A ball bearing, 62 mm outside, sits in the aluminium hub of a motor flange, and this piece stops its outer ring from moving out or creeping round. The ring's rear face stands 0.15 mm proud of the hub. The hub is 86 mm across and has four M4 threads, 10.5 mm deep, on a 74 mm circle. The ring's flat face starts 27.3 mm from the axis; inside it lies a seal sunk 0.3 mm, then the turning inner ring and a 36 mm shaft. Winding ends begin 7.6 mm behind the ring's face. The shaft can push with 300 N toward this piece, at about 100 °C. Quantity: 2,000 a year.

When the hub is hot, its seat outgrows the steel ring by about 0.05 mm, so the press of the seat alone can't stop the ring from creeping. Clamping it endwise does.

A flat ring does the job, laser cut from 3 mm S355 and zinc plated. Its outside matches the hub at 86 mm. The 54 mm bore covers the whole flat face of the outer ring, stays off the sunk seal and leaves 9 mm round the shaft.

Four 4.5 mm holes on the 74 mm circle take M4 screws. The thrust is only 75 N a screw; what counts is the clamping, as the plate meets the ring 0.15 mm before it meets the hub. With 4 mm screw heads on the 3 mm plate, everything ends 7 mm behind the ring's face, 0.6 mm clear of the winding.

The model, in CadQuery:

```python
"""Bearing keeper."""

import cadquery as cq

CLEARANCE = {3: 3.4, 4: 4.5, 5: 5.5, 6: 6.6}  # ISO 273, medium
KEEPER_D = 86
KEEPER_BORE = 54
KEEPER_T = 3
KEEPER_CIRCLE = 74
KEEPER_THREAD = 4

result = (
    cq.Workplane("XY")
    .circle(KEEPER_D / 2)
    .circle(KEEPER_BORE / 2)
    .polarArray(KEEPER_CIRCLE / 2, 45, 360, 4)
    .circle(CLEARANCE[KEEPER_THREAD] / 2)
    .extrude(KEEPER_T)
)
```
